Holds an ATX power supply by its outlet face, near the front left corner of a server case. Datum: case middle (x, right positive from the rear), rear face (y, forward), underside (z); mm.

- Supply: 150 x 86, x = -194.6 to -44.6, resting on the floor (z = 1.2), outlet face y = 456; standard four 6-32 screws, either way up.
- Left wall: inner face x = -213.8, screw at y = 464, z = 61. Its top flange overhangs to x = -206.6; the part goes in from above.
- Two M3 floor studs: x = -140 and -55, y = 479.
- Cables, the mains lead among them, run forward along wall and floor, up to 14.75 from the wall and 14 high. A rubber grommet strip, 1 thick, covers the bracket's edges beside them. A rail screw's tip stands 5 in from the wall at y = 456, z = 26.
- Fans to the right blow rearwards from y = 475, x = -35.5 onwards; their air must not reach the space before the supply.
- A drive cage's foot, top z = 2.4, starts at x = -35.3.
- 3,000 a year.

The floor bears the supply's weight, so this only has to locate it and guide air. An open frame in 1.2 mm galvanised steel does that, turret-punched and folded, with the middle punched away for the supply's outlet. Nine 4 mm holes cover both ways up.

Getting it under the wall's top flange decides the foot. Its slots let the bracket drop in 7.5 mm to the right and then slide home; the overhang is 7.2 mm. During that move the right edge passes over the cage's foot, so it stays at z = 2.8.

The right flange runs forward to y = 472.3. That leaves 2.7 mm to the fans' outlet plane and parts the two air spaces.

The lower left corner is cut away to x = -198 and z = 18, so the bracket can be set over cables already laid. The grommet strip narrows this from 15.8 to 14.8 mm beside the wall, which the cables all but fill. A notch above it clears the rail screw. The side screw enters a tapped collar.

The part in CadQuery (millimetres):

```python
"""Supply bracket."""

import cadquery as cq

T = 1.2
MID, BEND = T / 2, 2 * T                     # middle of the sheet; a bend's reach from the outside
RELIEF = 1.5                                 # slot beside a flange that ends inside a blank
EDGE_BREAK = 0.2                             # chamfer at the collar's mouth; the other cut edges are drawn sharp and brushed to the same size
M3 = 3
COLLAR_H = 1.1
HALF = 215
INSIDE = HALF - T
WALL_H = 87.2
RIM_X = 206.6
RAIL_Z = 26
STUD_SLOT = 3.6
PSU_Y, PSU_LEFT, PSU_EDGE, PSU_RIM, PSU_FLANGE = 456, -194.6, -38.5, 9, 14
PSU_HOLE_D = 4                               # four ATX holes for either way up
PSU_HOLES = [(PSU_LEFT + x, T + z) for x, z in [(6, 80), (30, 80), (120, 80), (144, 80), (144, 16), (144, 6), (30, 6), (6, 6), (6, 70)]]
PSU_WINDOW = [(-183.5, 10.6), (-56.5, 10.6), (-56.5, 17), (-51, 22.5), (-51, 71.8), (-57, 77.8), (-183.5, 77.8)]
PSU_NOTCHES = [(-50, 30), (-50, 58.5)]
PSU_FOOT_X, PSU_FOOT_Y, PSU_FLANGE_Z = (-155, -48), 485, (35, 70)
PSU_STUDS, PSU_SIDE_SCREW = [(-140, 479), (-55, 479)], (464, 61)
PSU_SLIDE, PSU_BOTTOM = 7.5, 2.8             # it slides out from under the tub's top flange, over the cage's foot
BAFFLE_Y = 472.3                             # the right flange parts the fans' outlet from the supply's
CABLE_WAY, RAIL_NOTCH = (-198, 18), (-207, 6)  # open lower corner, and room for a rail screw above it


def across(y):
    """The plane of an end wall, with x and z as its axes; its normal points to the rear."""
    return cq.Workplane("XZ", origin=(0, y, 0))


def folded(plane, corners, start, end, t=T):
    """Sheet folded square at the middle one of three corners of its middle line, from start to end along the plane's normal."""
    a, b, c = (cq.Vector(*p) for p in corners)
    u, v = (a - b).normalized(), (c - b).normalized()
    len_a, len_c = (a - b).Length, (c - b).Length
    h, r = t / 2, 1.5 * t

    def at(i, j):
        return (b + u * i + v * j).toTuple()[:2]

    return (
        cq.Workplane(plane)
        .workplane(offset=start)
        .moveTo(*at(len_a, -h))
        .lineTo(*at(r, -h))
        .tangentArcPoint(at(-h, r), relative=False)
        .lineTo(*at(-h, len_c))
        .lineTo(*at(h, len_c))
        .lineTo(*at(h, r))
        .tangentArcPoint(at(r, h), relative=False)
        .lineTo(*at(len_a, h))
        .close()
        .extrude(end - start)
    )


y, left, right, top = PSU_Y + MID, BEND - INSIDE, PSU_EDGE - BEND, WALL_H - BEND
foot_left, foot_right, foot_top = PSU_FOOT_X[0] - RELIEF, PSU_FOOT_X[1] + RELIEF, T + BEND + 0.8
outline = [
    (left, CABLE_WAY[1]),
    (CABLE_WAY[0], CABLE_WAY[1]),
    (CABLE_WAY[0], PSU_BOTTOM),
    (foot_left, PSU_BOTTOM),
    (foot_left, foot_top),
    (foot_right, foot_top),
    (foot_right, PSU_BOTTOM),
    (right, PSU_BOTTOM),
    (right, top),
    (0.6 - RIM_X, top),
    (0.6 - RIM_X, top - 1),
    (left, top - 1),
    (left, RAIL_Z + RAIL_NOTCH[1] / 2),
    (RAIL_NOTCH[0], RAIL_Z + RAIL_NOTCH[1] / 2),
    (RAIL_NOTCH[0], RAIL_Z - RAIL_NOTCH[1] / 2),
    (left, RAIL_Z - RAIL_NOTCH[1] / 2),
]
bracket = (
    across(PSU_Y).polyline(outline).close().extrude(-T)
    .cut(across(PSU_Y).polyline(PSU_WINDOW).close().extrude(-T))
    .cut(across(PSU_Y).pushPoints(PSU_HOLES + PSU_NOTCHES).circle(PSU_HOLE_D / 2).extrude(-T))
    .union(folded("YZ", [(y, top - 0.3), (y, WALL_H - MID), (PSU_Y + PSU_RIM, WALL_H - MID)], 0.6 - RIM_X, right))
    .union(folded("YZ", [(y, 5), (y, T + MID), (PSU_FOOT_Y, T + MID)], *PSU_FOOT_X))
    .union(folded("XY", [(left + 1, y), (MID - INSIDE, y), (MID - INSIDE, PSU_Y + PSU_FLANGE)], *PSU_FLANGE_Z))
    .union(folded("XY", [(right - 1, y), (PSU_EDGE - MID, y), (PSU_EDGE - MID, BAFFLE_Y)], PSU_BOTTOM, top - 0.6))
)

# Slots that let the studs move by the slide
slots = (
    cq.Workplane("XY", origin=(0, 0, T))
    .pushPoints([(sx - PSU_SLIDE / 2, sy) for sx, sy in PSU_STUDS])
    .slot2D(PSU_SLIDE + STUD_SLOT, STUD_SLOT)
    .extrude(T)
)
bracket = bracket.cut(slots)

# Extruded and tapped collar that rises from the inside of the left flange
collar = cq.Workplane("YZ", origin=(T - INSIDE, *PSU_SIDE_SCREW)).circle((M3 + T) / 2).extrude(COLLAR_H)
bore = cq.Workplane("YZ", origin=(-INSIDE, *PSU_SIDE_SCREW)).circle(M3 / 2).extrude(T + COLLAR_H)
bracket = (
    bracket.union(collar)
    .cut(bore)
    .faces("<X").edges("%CIRCLE").chamfer(EDGE_BREAK)  # the punch draws in the mouth
)

result = bracket
```
